One half of a pair of folding needle-nose pliers; the other half is the same piece turned over about the jaw line. Datum: jaw pivot, x to the tips, y to this half's jaw.

- Jaw pivot: 6.4 mm shank, flush 90° heads 8 mm across.
- Handle pivot: 4.9 mm pin at (-19.7, -10.6), clamped between 8 mm faces 7 mm apart.
- Handle stop: a tongue 5.5 mm wide, 7.5 to 9 mm from that pin on the jaw-line side, pushes toward the tips with 2.4 kN. Measured along the handle, it ends 1 mm beyond the pin's axis toward the tips. The handle splays 12°. Folding, the tongue circles the pin.
- Opening coil between the halves: 4.3 mm across, 21 mm free, 9 mm solid.
- Tips open 15 mm or more, to a stop.
- 300 N squeeze, 85 mm behind the pivot; 450 N at the tips, 1.3 kN at a wire cutter.
- Grips flat and round work.
- Folded, it enters an 8 mm slot ending 67.5 mm from the handle pin.
- Wet use; 100,000 a year.

The piece needs a thick jaw, a half-thickness hub and a thick tang in one, so I forge it in 420 stainless, machine the lap, teeth and holes, and harden it to 50 HRC.

The jaw is 46.5 mm long, which gives 300 x 85 / 46.5 = 548 N at the tips and keeps the folded tip 67 mm from the handle pin. It thins from 7 to 2.4 mm. Five coarse grooves in a hollow hold round work and twelve fine grooves grip flat work. The weakest groove section, 5.4 x 5.4 mm, sees about 410 MPa with the work 2 mm short of the tip.

The cutter ends 17 mm out, where it still gets 1.5 kN. Its blades overlap by 0.4 mm on each half.

The tang's end has a 6 mm radius, 1.5 mm inside the tongue's path, and rises to a flat shoulder for the stop. The jaw's heel meets the other tang at 23°, or 18.5 mm at the tips. A 4.8 mm blind hole takes the coil, which is 18.1 mm long there and so still preloaded.

The part in CadQuery (millimetres):

```python
"""Plier half."""

from math import acos, atan2, cos, degrees, radians, sin, sqrt, tan
import cadquery as cq

JAW_T, JAW_L, TIP_T = 7, 46.5, 2.4
TAPER_FROM = 14
JAW_OPEN = 23
JAW_BACK = [(JAW_L, 2.4, 0.8), (19, 10.5, 20)]
HUB_R, LAP_R, TANG_LAP_R = 10, 10.6, 12
LAP_GAP = 0.02  # each lap face lies this far off the middle plane
CORNER_R = 1.6  # inside corners of the outline
TANG_X, TANG_Y, TANG_SLOPE, TANG_INSIDE = -19.7, 10.6, 18, 1.3
CUTTER_FROM, CUTTER_TO, CUTTER_OVERLAP, CUTTER_ANGLE = 10.4, 17, 0.4, 50
HOLLOW = [(CUTTER_TO + 0.7, 3, 0), (25.5, 2.7, 14), (32, 0, 0)]
GROOVE_ANGLE, GROOVE_W = 120, 5
PIPE_GROOVES = [(20.3, 3.7), (22.8, 3.5), (25.3, 3.2), (27.8, 2.5), (30.3, 1.5)]
FINE_FROM, FINE_PITCH, FINE_COUNT, FINE_DEPTH = 32.8, 1.15, 12, 0.3
BORE = 5
RIVET_BORE = 6.5
RIVET_SINK = 8
COIL_D = 4.3
SEAT_X, SEAT_Y, SEAT_D, SEAT_LEAN = -16.9, -5.8, 4.8, 6
DRILL_POINT = 118
SPLAY = 12
TONGUE_END = 1


def polar(r, angle):
    return r * cos(radians(angle)), r * sin(radians(angle))


def bevel(start, end, z, angle, reach=60):
    """What a grinder takes off: the metal stays left of the edge and rises from z at the angle (falls, if it is negative)."""
    along = cq.Vector(*end) - cq.Vector(*start)
    plane = cq.Plane(origin=(*start, z), xDir=(-along.y, along.x, 0), normal=along.toTuple())
    slope, clear = tan(radians(angle)), 8 if angle > 0 else -8
    return (
        cq.Workplane(plane)
        .polyline([(-0.5, -0.5 * slope), (reach, reach * slope), (-0.5, reach * slope + clear)])
        .close()
        .extrude(along.Length)
    )


def point_bevels(length, tip_t, angle, half_w=12):
    """Edges (start, end, z, angle) that thin both faces toward a tip at x = length."""
    return [((length, -half_w), (length, half_w), side * tip_t / 2, side * angle) for side in (1, -1)]


NOSE_TAPER = degrees(atan2((JAW_T - TIP_T) / 2, JAW_L - TAPER_FROM))
NOSE_BEVELS = point_bevels(JAW_L, TIP_T, NOSE_TAPER)
CUTTER_BEVEL = ((CUTTER_FROM, -CUTTER_OVERLAP), (HOLLOW[0][0] + 1, -CUTTER_OVERLAP), LAP_GAP, CUTTER_ANGLE)
GROOVES = PIPE_GROOVES + [(FINE_FROM + i * FINE_PITCH, FINE_DEPTH) for i in range(FINE_COUNT)]
TANG_R = HUB_R - TANG_X * sin(radians(TANG_SLOPE)) - TANG_Y * cos(radians(TANG_SLOPE))
HEEL_ANGLE = 90 - TANG_SLOPE + degrees(acos(HUB_R / LAP_R)) - JAW_OPEN
HEEL_NOTCH = polar(HUB_R + CORNER_R, HEEL_ANGLE + degrees(acos(((HUB_R + CORNER_R) ** 2 + LAP_R ** 2 - CORNER_R ** 2) / (2 * (HUB_R + CORNER_R) * LAP_R))))
SEAT_WAY = cq.Vector(sin(radians(SEAT_LEAN)), cos(radians(SEAT_LEAN)), 0)
SEAT_TIP = cq.Vector(SEAT_X, SEAT_Y, 0) - SEAT_WAY * (COIL_D / 2 * (1 / tan(radians(DRILL_POINT / 2)) + sin(radians(JAW_OPEN / 2 - SEAT_LEAN))))


def half_blank():
    """The outline at full thickness, with its corners rounded."""
    def on_tang(x, y):
        c, s = polar(1, SPLAY)
        return TANG_X + x * c + y * s, -TANG_Y + x * s - y * c

    def on_notch(angle):
        x, y = polar(CORNER_R, angle)
        return HEEL_NOTCH[0] + x, HEEL_NOTCH[1] + y

    hub_foot = polar(HUB_R, TANG_SLOPE - 90)
    foot_x, foot_y = polar(TANG_R, TANG_SLOPE - 90)
    tang_foot = (TANG_X + foot_x, -TANG_Y + foot_y)
    shoulder = on_tang(TONGUE_END, (TANG_INSIDE - TANG_Y + TONGUE_END * sin(radians(SPLAY))) / cos(radians(SPLAY)))

    # where the hub and the tang's eye meet the straight edges
    cutter_root = (sqrt(HUB_R ** 2 - CUTTER_OVERLAP ** 2), -CUTTER_OVERLAP)
    tang_root = (-sqrt(HUB_R ** 2 - TANG_INSIDE ** 2), -TANG_INSIDE)
    tongue_root = on_tang(TONGUE_END, -sqrt(TANG_R ** 2 - TONGUE_END ** 2))

    # the heel runs from the cutter line at x = 0 toward the middle of the notch
    heel_lean = degrees(atan2(HEEL_NOTCH[1] + CUTTER_OVERLAP, HEEL_NOTCH[0]))
    back_angle = degrees(atan2(JAW_BACK[-1][1] - HEEL_NOTCH[1], JAW_BACK[-1][0] - HEEL_NOTCH[0]))
    ux, uy = polar(1, heel_lean)
    reach = CUTTER_OVERLAP * uy + sqrt(HUB_R ** 2 - (CUTTER_OVERLAP * ux) ** 2)
    heel_root = (reach * ux, reach * uy - CUTTER_OVERLAP)

    plan = cq.Workplane("XY", origin=(0, 0, -JAW_T / 2)).moveTo(*cutter_root).lineTo(CUTTER_TO, -CUTTER_OVERLAP)
    for x, y, _ in [*HOLLOW, (JAW_L, 0, 0), *JAW_BACK]:
        plan = plan.lineTo(x, y)
    blank = (
        plan.lineTo(*on_notch(back_angle))
        .threePointArc(on_notch((back_angle + heel_lean - 180) / 2), on_notch(heel_lean - 180))
        .lineTo(*heel_root)
        .threePointArc(polar(HUB_R, 130), tang_root)
        .lineTo(*shoulder)
        .lineTo(*tongue_root)
        .threePointArc((TANG_X - TANG_R, -TANG_Y), tang_foot)
        .lineTo(*hub_foot)
        .threePointArc(polar(HUB_R, -40), cutter_root)
        .close()
        .extrude(JAW_T)
    )
    corners = [*HOLLOW, *JAW_BACK, (*shoulder, 0.3)]
    corners += [(*corner, CORNER_R) for corner in (cutter_root, tang_root, tongue_root)]
    for x, y, radius in corners:
        if radius:
            blank = blank.edges(cq.selectors.NearestToPointSelector((x, y, 0))).fillet(radius)
    return blank


def lap():
    """Where the other half's hub, necks and cutter lie."""
    right, top = HOLLOW[0][:2]
    return (
        cq.Workplane("XY", origin=(0, 0, LAP_GAP))
        .moveTo(0, TANG_LAP_R)
        .threePointArc((-TANG_LAP_R, 0), (0, -TANG_LAP_R))
        .lineTo(0, top - 2 * TANG_LAP_R)
        .lineTo(right, top - 2 * TANG_LAP_R)
        .lineTo(right, top)
        .lineTo(sqrt(LAP_R ** 2 - top ** 2), top)
        .threePointArc(polar(LAP_R, 60), (0, LAP_R))
        .close()
        .extrude(-JAW_T)
    )


half = half_blank().cut(lap())

rise = GROOVE_W / 2 / tan(radians(GROOVE_ANGLE / 2))
for x, y in GROOVES:
    groove = (
        cq.Workplane("XY", origin=(0, 0, -JAW_T))
        .polyline([(x, y), (x - GROOVE_W / 2, y - rise), (x - GROOVE_W / 2, -2), (x + GROOVE_W / 2, -2), (x + GROOVE_W / 2, y - rise)])
        .close()
        .extrude(2 * JAW_T)
    )
    half = half.cut(groove)

for edge in NOSE_BEVELS:
    half = half.cut(bevel(*edge))
half = half.cut(bevel(*CUTTER_BEVEL, reach=5))

half = (
    half.copyWorkplane(cq.Workplane("XY", origin=(0, 0, JAW_T / 2)))
    .pushPoints([(0, 0)])
    .cskHole(RIVET_BORE, RIVET_SINK, 90)
    .pushPoints([(TANG_X, -TANG_Y)])
    .hole(BORE)
)

seat = (
    cq.Workplane(cq.Plane(origin=SEAT_TIP.toTuple(), xDir=SEAT_WAY.toTuple(), normal=(0, 0, 1)))
    .polyline([(0, 0), (6.5, 0), (6.5, SEAT_D / 2), (SEAT_D / 2 / tan(radians(DRILL_POINT / 2)), SEAT_D / 2)])
    .close()
    .revolve(360, (0, 0, 0), (1, 0, 0))
)

result = half.cut(seat)
```
